The elbow of a bench lamp's arm needs a lid on its near side, to keep cuffs off the pivots. Measure from the lower bar's top pivot: x toward the head, y up, z outward from the arm's mid-plane. Pin heads, 11 mm across, stand up to z = 16.3 at (0, 0), (-21, 17), (25, 12) and (25, 39). They press on disc springs, 12 mm across, which lie on a steel plate whose outer face is at z = 12.5. The plate's edge lies 2.3 mm inside the lid's outline. The plate has 6.9 mm holes at (-4, 30) and (3, 17), through which 2.9 by 25 mm thread-forming screws come from a matching lid on the far side and pass 10.5 mm beyond the mid-plane. Both lids are gated in the rims where they meet: the far one at (0.5, 41.6), this one at (-6.8, 38.4), where the far one is relieved. Two arm sections, 20.4 mm wide, swing out below, behind and in front; only the top rear stays free of them. Expect knocks, indoors. Quantity: 20,000 a year.

The lid has to clear four pin heads and take screws from the other side, so I mould it in ABS as a shallow dome. It is 20.5 mm high at the crown with 2 mm walls, which leaves at least 0.6 mm over the heads.

Two bosses run through the plate's holes to the mid-plane. They are 6.2 mm thick at the end and 6.5 mm at the plate, so they also locate the lid. Their pilot holes narrow from 2.4 to 2.1 mm over a depth of 17.5 mm, and the screws bite over 10.5 mm. Thin ribs, 11 mm long, cross each boss and rest on the plate's face, so that the screws do not pull the dome inward.

Most of the rim ends at z = 12.6, just outside the plate, to let both arm sections swing. Only the stretch at the top rear comes down to the mid-plane and meets the other lid. A recess in it, 1.8 mm across and 0.5 mm deep, clears the stub of the other lid's gate. One degree of draft lets the part leave the mould.

The model, in CadQuery:

```python
"""Elbow cover near.

Origin, x and y are the brief's. The part is built with z outward, then mirrored: in the result, outward is -z.
"""

from math import radians
import cadquery as cq

BOSS_D = 6.4
PILOT_D = 2.3
GAP = 22
PLATE_T = 1.52
PLATE_OUT = GAP / 2 + PLATE_T
CAP_WALL = 2
CAP_TOP = 20.5
CAP_CURVE = 340
CAP_ROUND = 2
ELBOW_OUTLINE = [(2, -11, 11), (35, 3, 9.5), (35, 53, 9.5), (-6, 41.5, 95), (-32.5, 24, 14), (-30, 4, 10)]
ELBOW_MOUTH = [(-50, -30), (50, -30), (50, 70), (9, 70), (9, 38), (-14, 24), (-25, 42), (-50, 42)]
ELBOW_SCREWS = [(-4, 30), (3, 17)]
ELBOW_GATES = [(0.5, 41.6)]


def rounded(corners):
    face = cq.Face.makeFromWires(cq.Workplane().polyline([c[:2] for c in corners]).close().val())
    for x, y, radius in corners:
        corner = cq.selectors.NearestToPointSelector((x, y, 0)).filter(face.Vertices())
        face = face.fillet2D(radius, corner)
    return face


def pegs(points, diameter, start, end, draft=0.6):
    """Drafted round bosses or holes, narrowest at start."""
    height = abs(end - start)
    peg = cq.Solid.makeCone(
        diameter / 2,
        diameter / 2 + height * radians(draft),
        height,
        pnt=cq.Vector(0, 0, start),
        dir=cq.Vector(0, 0, end - start),
    )
    return cq.Workplane().pushPoints(points).eachpoint(lambda loc: peg.moved(loc), combine=True)


def ribs(points, length, width, start, end, draft=0.6):
    """Drafted ribs or pockets, narrowest at start."""
    grow = 2 * abs(end - start) * radians(draft)
    rib = (
        cq.Workplane(origin=(0, 0, start))
        .rect(length, width)
        .workplane(offset=end - start)
        .rect(length + grow, width + grow)
        .loft(ruled=True)
        .val()
    )
    return cq.Workplane().pushPoints(points).eachpoint(lambda loc: rib.moved(loc), combine=True)


def cap_body(outline, depth):
    """A joint cover's domed form, or what lies so deep under its skin."""
    face = rounded(outline)
    middle = face.Center()
    profile = cq.Workplane(obj=face.outerWire()).toPending()
    if depth:
        profile = profile.offset2D(-depth)
    dome = cq.Workplane("YZ", origin=(middle.x, middle.y, CAP_TOP - CAP_CURVE)).sphere(CAP_CURVE - depth)
    body = profile.extrude(CAP_TOP + 1, taper=1).intersect(dome)
    if not depth:
        body = body.faces("%SPHERE").edges().fillet(CAP_ROUND)
    return body


def cap_mouth(mouth):
    """Where the rim stops at the plate, to let the arm out."""
    return cq.Workplane().polyline(mouth).close().extrude(PLATE_OUT + 0.1, taper=3)


bosses = (
    pegs(ELBOW_SCREWS, BOSS_D - 0.2, 0, CAP_TOP)
    .union(ribs(ELBOW_SCREWS, 11, 1.2, PLATE_OUT, CAP_TOP))
    .intersect(cap_body(ELBOW_OUTLINE, CAP_WALL / 2))
)
part = (
    cap_body(ELBOW_OUTLINE, 0)
    .cut(cap_body(ELBOW_OUTLINE, CAP_WALL))
    .cut(cap_mouth(ELBOW_MOUTH))
    .union(bosses)
    .cut(pegs(ELBOW_GATES, 1.8, 0.5, 0))
    .cut(pegs(ELBOW_SCREWS, PILOT_D - 0.2, CAP_TOP - 3, 0, 0.5))
)

result = part.mirror("XY")
```
